The foam slabs of a subsea vehicle are stacked over steel studs. Something has to fill the gap round each stud, so that the slabs can't shift sideways by more than 0.5 mm.

Datum: the deck that the stack stands on.
- The stud is 10 mm thick and stands upright.
- The slabs have 26 mm holes in line.
- Ten of the stacks are 400 mm high, two are 450 mm. One size should serve all.
- A spring-loaded washer lies on top of the foam and must always press on the foam alone. At depth the stack gets up to 2 mm shorter.

The foam is hard and brittle. Everything is flooded with cold sea water for months. We use 24 a year.

This is a spacer tube, so I look for stock that fits the gap. Acetal tube of 25.4 mm with a 7.5 mm wall has a 10.4 mm bore. That leaves 0.2 mm round the stud and 0.3 mm in the foam, which adds up to the 0.5 mm allowed.

Acetal doesn't corrode, takes up little water and is softer than the foam's hard filler, so it won't chip the holes.

Length matters more than it seems. If the sleeve reached the washer, it would take the spring's load and leave the slabs loose. At 396 mm it ends 4 mm below the top of a 400 mm stack, and still 2 mm below when depth has shrunk it. In the 450 mm stacks it ends lower, but still reaches into the top slab.

Each one is a square saw cut at both ends, with nothing to drill or fasten.

The part in CadQuery (millimetres):

```python
"""Tie sleeve."""

import cadquery as cq

TIE_SLEEVE = (25.4, 7.5, 396)

d, wall, length = TIE_SLEEVE

result = cq.Workplane("XY").circle(d / 2).circle(d / 2 - wall).extrude(length)
```
